- Carries a seam of an umbrella's cover along its rib, and fixes the cover at the rib's tip.
- Datum: the rib's hinge pin; distances run along the rib.
- Rib: its top face is 20 mm wide and 15 mm above the pin's line. It starts at 25 mm and ends in a rounded tip of 15 mm radius, centred at 2,000 mm.
- Two cloth panels meet over the rib and are sewn to this part.
- A screw enters the tip from above at 1,994 mm, through a grommet with a 5.5 mm barrel.
- The cloth is a little short, and whoever fits it has to pull it over the tip by hand.
- Constant tension, sun and rain.
- 9,600 a year.

Acrylic cloth alone would tear at a screw, and its seam would stretch. A strip of polyester webbing takes the pull along the rib instead, and the panels are only sewn to it.

The strip is 25 mm wide and 1.5 mm thick. It stands 2.5 mm past the rib on each side, so there is width for a row of stitches along both edges. It runs from the rib's inner end to the tip as one piece.

At 1,994 mm a 5.5 mm hole takes the grommet, which spreads the screw's pull over the webbing.

Past the tip the strip goes on: it follows the rounded end down through 45° and leaves a free tab 28 mm long. Fingers or pliers hold this tab to draw the short cloth out until grommet and screw hole meet.

It is cut flat by laser, which also seals the ends against fraying. It needs no forming, as webbing bends over the tip by itself.

The model, in OpenSCAD:

```openscad
// Rib tape. Webbing that backs a seam along its rib, takes the grommet, and runs on over the tip as a pull tab.

$fn = 96;

RIB = 2000;
DEPTH = 30;
NECK = 25;
TIP_SCREW = 6;
TAB_TURN = 45;
TAB_L = 28;
TAPE_W = 25;
TAPE_T = 1.5;
GROMMET = 5.5;

inner = DEPTH / 2;
outer = inner + TAPE_T;

// Point on the turn over the tip, or that far along the tab from it.
function tip(radius, angle, along = 0) = [
    RIB + radius * sin(angle) + along * cos(angle),
    radius * cos(angle) - along * sin(angle)
];

module tape() {
    steps = ceil($fn * TAB_TURN / 360);
    linear_extrude(height = TAPE_W, center = true)
        polygon(concat(
            [[NECK, inner]],
            [for (i = [0 : steps]) tip(inner, TAB_TURN * i / steps)],
            [tip(inner, TAB_TURN, TAB_L), tip(outer, TAB_TURN, TAB_L)],
            [for (i = [steps : -1 : 0]) tip(outer, TAB_TURN * i / steps)],
            [[NECK, outer]]
        ));
}

module grommet() {
    translate([RIB - TIP_SCREW, outer, 0])
        rotate([90, 0, 0])
            cylinder(d = GROMMET, h = 2 * 3, center = true);
}

difference() {
    tape();
    grommet();
}
```
